The rear bracket of a 60 mm square servo motor holds the back bearing, closes the stator body and carries the encoder. From its contact face with the body (z 0, rearward positive), it must centre in a 40 H7 recess 2.2 mm deep, press on an O-ring 55 x 1, and hold a 26 mm bearing from z -3 to 5 that takes 80 N across and 158 N rearward; the rotor ends at z -6, inside a 34 mm bore. M3 tie screws pass at (16.3, 26.7) and M3 cover screws end at (26.7, 16.3), both with quarter turns; a 3.8 mm earth post comes through at (0, 24.4), and the encoder needs a 44 mm register and three M2 threads on a 37.6 mm circle. Its corners must leave room for the motor's four M5 mounting screws, on a 70 mm circle, and for their key. It runs near 100 °C, and the yearly need is 100,000.

The shape is flat, full of holes and needed 100,000 times, so it is die-cast in A380. The fits and both end faces are then turned, with 0.4 mm of stock, and the holes drilled.

The plate is 6 mm thick, less than the 8 mm bearing. A 30.2 mm boss round the seat therefore reaches forward to z -5, inside the 34 mm bore and 1 mm short of the rotor. A lip of 22 mm bore stops the bearing's outer ring at the front.

The seat ends at z 4.8, so the bearing stands 0.2 mm proud. A plate on three M2.5 screws then clamps the ring itself and takes the 158 N. The encoder's register, 1.2 mm deep, is turned in line with the seat.

The post's hole is 4 mm, so the post also clocks the bracket. Seven pockets, 3 mm deep, are cored out between spigot and seal. The eighth place stays solid for the earth connection.

The model, in CadQuery:

```python
"""Rear bracket.

z = 0 is its contact face with the body. Names that end in _Z count from the motor's mounting face, 69 mm further forward.
"""

import math
import cadquery as cq

FRAME = 60
BOLT_CIRCLE = 70
FLUTE_R, FLUTE_OPEN, EDGE_R = 5.4, 2, 0.6  # corner flutes round the mounting screws
SCREW_OUT, SCREW_SIDE = 26.7, 16.3  # tie screws on one side of each corner, cover screws on the other
M3_CLEAR = 3.4
LEAD_IN = 0.4
CAST_DRAFT, CORE_DRAFT, CAST_FILLET, CAST_STOCK = 1.5, 4, 0.8, 0.4
SPIGOT_D, SPIGOT_H, SPIGOT_PLAY = 40, 2, 0.008  # H7/h6: the spigot centres the rear bearing in the body
REAR_BEARING, REAR_BEARING_Z = (10, 26, 8, 15.1), 66  # 6000
SEAT_PLAY = 0.012
EARTH_AT = (0, 24.4)
EARTH_POST_HOLE = 4
BRACKET_Z = 69
COVER_Z = 75
BOSS_D, BOSS_Z, LIP_D, REGISTER_D = 30.2, 64, 22, 44
POCKET_IN, POCKET_OUT, POCKET_SPAN, POCKETS = 21.8, 25.8, 32, 8
BEARING_NIP = 0.2  # the rear bearing stands so far out of its seat, and the plate clamps its outer ring
PLATE_Z = REAR_BEARING_Z + REAR_BEARING[2]
REGISTER_Z = PLATE_Z - BEARING_NIP
PLATE_CIRCLE = 33
PLATE_FIRST = 60
ENCODER_CIRCLE = 37.6
ENCODER_THREAD_L = 4
ENCODER_DRILL = 1.6
ENCODER_DRILL_L = 4.8
EARTH_SCREW = (-6.5, 24)


def turned(point, angle):
    c, s = math.cos(math.radians(angle)), math.sin(math.radians(angle))
    return (point[0] * c - point[1] * s, point[0] * s + point[1] * c)


def fourfold(corners):
    return [turned(corner, 90 * k) for k in range(4) for corner in corners]


def eightfold(corners):
    return fourfold(corners + [(y, x) for x, y in corners[::-1] if x != y])


def circle_of(diameter, count, first=0):
    return [turned((diameter / 2, 0), first + 360 * k / count) for k in range(count)]


def lathe(points):
    """A half section from (diameter, z) points, revolved about z."""
    return cq.Workplane("XZ").polyline([(d / 2, z) for d, z in points]).close().revolve(360, (0, 0, 0), (0, 1, 0))


def tapped_hole(z, thread, length, drill, depth):
    """A blind thread that runs down from z."""
    point = drill / 2 / math.tan(math.radians(70))
    return lathe([(0, z), (thread, z), (thread, z - length), (drill, z - length), (drill, z - depth), (0, z - depth - point)])


TIE_SCREWS = fourfold([(SCREW_SIDE, SCREW_OUT)])
COVER_SCREWS = fourfold([(SCREW_OUT, SCREW_SIDE)])
BOLTS = circle_of(BOLT_CIRCLE, 4, 45)
PLATE_SCREWS = circle_of(PLATE_CIRCLE, 3, PLATE_FIRST)
ENCODER_SCREWS = circle_of(ENCODER_CIRCLE, 3)


def frame_outline():
    """The square with a flute in each corner."""
    root = BOLTS[0][0] - FLUTE_R / math.sin(math.radians(45 + FLUTE_OPEN)) / math.sqrt(2)
    flat = root - (FRAME / 2 - root) * math.tan(math.radians(FLUTE_OPEN))
    corners = eightfold([(FRAME / 2, flat), (root, root)])
    return (
        cq.Sketch()
        .polygon(corners + corners[:1])
        .vertices("not(<X or >X or <Y or >Y)")
        .fillet(FLUTE_R)
        .reset()
        .vertices("<X or >X or <Y or >Y")
        .fillet(EDGE_R)
        .reset()
    )


def sector(inner, outer, angle):
    a, b = turned((inner, 0), -angle / 2), turned((outer, 0), -angle / 2)
    c, d = turned((outer, 0), angle / 2), turned((inner, 0), angle / 2)
    return cq.Sketch().segment(a, b).arc(b, (outer, 0), c).segment(c, d).arc(d, (inner, 0), a).assemble()


def core_pocket(inner, outer, depth):
    """What a die's core leaves hollow between spigot and seal, from z = 0 up."""
    mouth = sector(inner, outer, POCKET_SPAN).vertices().fillet(1.3).reset()
    return (
        cq.Workplane("XY")
        .placeSketch(mouth)
        .extrude(depth, taper=CORE_DRAFT)
        .faces(">Z")
        .edges()
        .fillet(CAST_FILLET)
    )


REAR_SEAT_D = REAR_BEARING[1] + SEAT_PLAY
BRACKET_FRONT = [(SPIGOT_D - SPIGOT_PLAY - 2 * LEAD_IN, -SPIGOT_H), (SPIGOT_D - SPIGOT_PLAY, LEAD_IN - SPIGOT_H), (SPIGOT_D - SPIGOT_PLAY, 0)]
BRACKET_BORE = [(d, z - BRACKET_Z) for d, z in [(REGISTER_D + 0.6, COVER_Z), (REGISTER_D, COVER_Z - 0.3), (REGISTER_D, REGISTER_Z), (REAR_SEAT_D + 2 * LEAD_IN, REGISTER_Z),
                                                (REAR_SEAT_D, REGISTER_Z - LEAD_IN), (REAR_SEAT_D, REAR_BEARING_Z), (LIP_D, REAR_BEARING_Z), (LIP_D, BOSS_Z)]]
BRACKET_HOLES = [(M3_CLEAR, TIE_SCREWS), (EARTH_POST_HOLE, [EARTH_AT]), (3, COVER_SCREWS), (2.5, PLATE_SCREWS + [EARTH_SCREW])]

thick, boss = COVER_Z - BRACKET_Z, BOSS_Z - BRACKET_Z

# the die casting's drafted flange, with stock for the spigot and boss
casting = (
    cq.Workplane("XY", origin=(0, 0, -CAST_STOCK))
    .placeSketch(frame_outline())
    .extrude(thick + 2 * CAST_STOCK, taper=CAST_DRAFT)
    .union(cq.Workplane("XY", origin=(0, 0, boss)).circle(SPIGOT_D / 2 + CAST_STOCK).extrude(-boss))
)

# turned all over but for the flange's sides
bracket = casting.intersect(
    lathe([(BOSS_D, boss), (BOSS_D, -SPIGOT_H)] + BRACKET_FRONT + [(2 * FRAME, 0), (2 * FRAME, thick)] + BRACKET_BORE)
)

pocket = core_pocket(POCKET_IN, POCKET_OUT, thick / 2 + CAST_STOCK).translate((0, 0, -CAST_STOCK))
for k in range(POCKETS):
    if k != 2:  # cored out, but for the earth point
        bracket = bracket.cut(pocket.rotate((0, 0, 0), (0, 0, 1), 360 * (k + 0.5) / POCKETS))

for diameter, places in BRACKET_HOLES:
    bracket = bracket.cut(cq.Workplane("XY").pushPoints(places).circle(diameter / 2).extrude(2 * thick, both=True))

encoder_hole = tapped_hole(REGISTER_Z - BRACKET_Z, 2, ENCODER_THREAD_L, ENCODER_DRILL, ENCODER_DRILL_L)
for x, y in ENCODER_SCREWS:
    bracket = bracket.cut(encoder_hole.translate((x, y, 0)))

result = bracket
```
